- Separates two coils of different phases where they cross on the rear end of a servo motor's stator.
- Datum: shaft axis and the stack's rear face, z = 0. The x axis runs outward through the middle of the first coil's last slot; y is the tangent.
- First coil: leaves that slot between x = 33.2 and 45.5. The slot is 10.4 wide at its outer end. The coil then turns toward −y, at a height of about 12 and more.
- Second coil: passes outside the first, beyond x = 45.5, and from about y = −8.5 toward −y also under it. It enters a slot 20° away, whose insulating cap reaches radius 36.7 and is pushed in from the rear after winding.
- Both coils end at z = 22.
- 272 V supply, about 115 °C, varnished in place.
- Nine per motor: 27,000 a year.

The two coils face each other on two planes, so the barrier is an L: an upright wall outside the first coil and a floor under it. One piece of 0.3 mm NMN laminate, PET film between aramid papers, does both, die-cut flat and folded once, hot, to a 0.5 mm inner radius.

The wall runs from y = −24 to 8 and up to 22, level with the crowns. Between −8 and 8 it goes down to the stack, 2.8 wider than the slot on each side. Beyond −8.5 it turns into the floor at a height of 11.5, and the second coil passes below. A 0.5 mm slit between the two parts lets the floor fold while the rest stays upright.

The floor's inner edge is cut on a line 37 from the axis, square to the second coil's slot, 0.3 clear of that slot's cap.

CAD program (build123d, mm):

```python
"""Rear phase barrier. Built about the shaft's line, on the stack's end, with the coil's last side on the x axis."""

from math import cos, radians, tan
from build123d import *

SLOTS = 18
SLOT_TO = 45.5
FILM_T = 0.3
FILM_R = 0.5
COILS, COIL_SPAN = SLOTS // 2, 3 * 360 / SLOTS
COIL_STEP = 360 / COILS
END_TURN = [(-6, 38.5, 44, 4, 8.5), (-3, 38, 48, 3.5, 10.5), (2, 38.5, 51.6, 3.5, 11), (6, 41, 51.6, 3.5, 13), (10, 45, 51.6, 3.5, 17),
            (15, 45.5, 51.6, 3.5, 20), (22, 45.5, 51.6, 4, 22), (28, 45.5, 51.6, 7, 22), (32, 41, 51.2, 12, 22), (36, 38, 49.5, 11.8, 22),
            (41, 38, 48, 11.8, 22), (47, 37.5, 46.6, 13.5, 22), (52, 37.2, 45.8, 14.5, 22), (58, 37.2, 45.4, 12, 21.5), (63, 37.2, 45.4, 11, 20),
            (66, 38.5, 44, 11, 16)]
BARRIER_FROM, BARRIER_TO, BARRIER_WINDOW, BARRIER_SLIT, BARRIER_Z, BARRIER_FLOOR_R, BARRIER_FLOOR_FROM = -24, 8, -8, 0.5, 11.5, 37, -17
END_TURN_R, END_TURN_H = (max(row[k] for row in END_TURN) for k in (2, 4))


def slope(angle):
    return tan(radians(angle))


def outline(points, plane=Plane.XZ):
    """A polygon through (u, v) or (u, v, corner radius)."""
    with BuildSketch(plane) as sketch:
        with BuildLine():
            Polyline([p[:2] for p in points], close=True)
        make_face()
        for u, v, radius in (p for p in points if len(p) == 3):
            fillet(sketch.vertices().sort_by_distance((u, v, 0))[0], radius)
    return sketch.sketch


def barrier_floor():
    """The barrier's floor in plan; its inner edge keeps clear of the wedge in the next coil's first slot."""
    lean, edge = COIL_SPAN - COIL_STEP, BARRIER_WINDOW - BARRIER_SLIT
    return [(SLOT_TO - FILM_R, BARRIER_FROM), (SLOT_TO + FILM_T, BARRIER_FROM), (SLOT_TO + FILM_T, edge),
            *((BARRIER_FLOOR_R / cos(radians(lean)) + y * slope(lean), y, 1) for y in (edge, BARRIER_FLOOR_FROM))]


out, top, edge = SLOT_TO + FILM_T, BARRIER_Z + FILM_T, BARRIER_WINDOW - BARRIER_SLIT
fold = [(out, BARRIER_Z, FILM_R + FILM_T), (out, END_TURN_H), (SLOT_TO, END_TURN_H), (SLOT_TO, top, FILM_R), (0, top), (0, BARRIER_Z)]
relief = top + FILM_R + 0.5
with BuildPart() as barrier:
    # the floor, folded up into the wall
    extrude(outline(fold), -BARRIER_FROM, both=True)
    extrude(outline(barrier_floor(), Plane.XY), END_TURN_H, dir=(0, 0, 1), mode=Mode.INTERSECT)
    # the wall runs on behind the coil's side, down to the stack
    wall = [(edge, relief), (BARRIER_WINDOW, relief), (BARRIER_WINDOW, 0, 1), (BARRIER_TO, 0, 1), (BARRIER_TO, END_TURN_H, 1), (edge, END_TURN_H)]
    extrude(outline(wall, Plane.YZ.offset(SLOT_TO)), FILM_T, dir=(1, 0, 0))

result = barrier.part
```
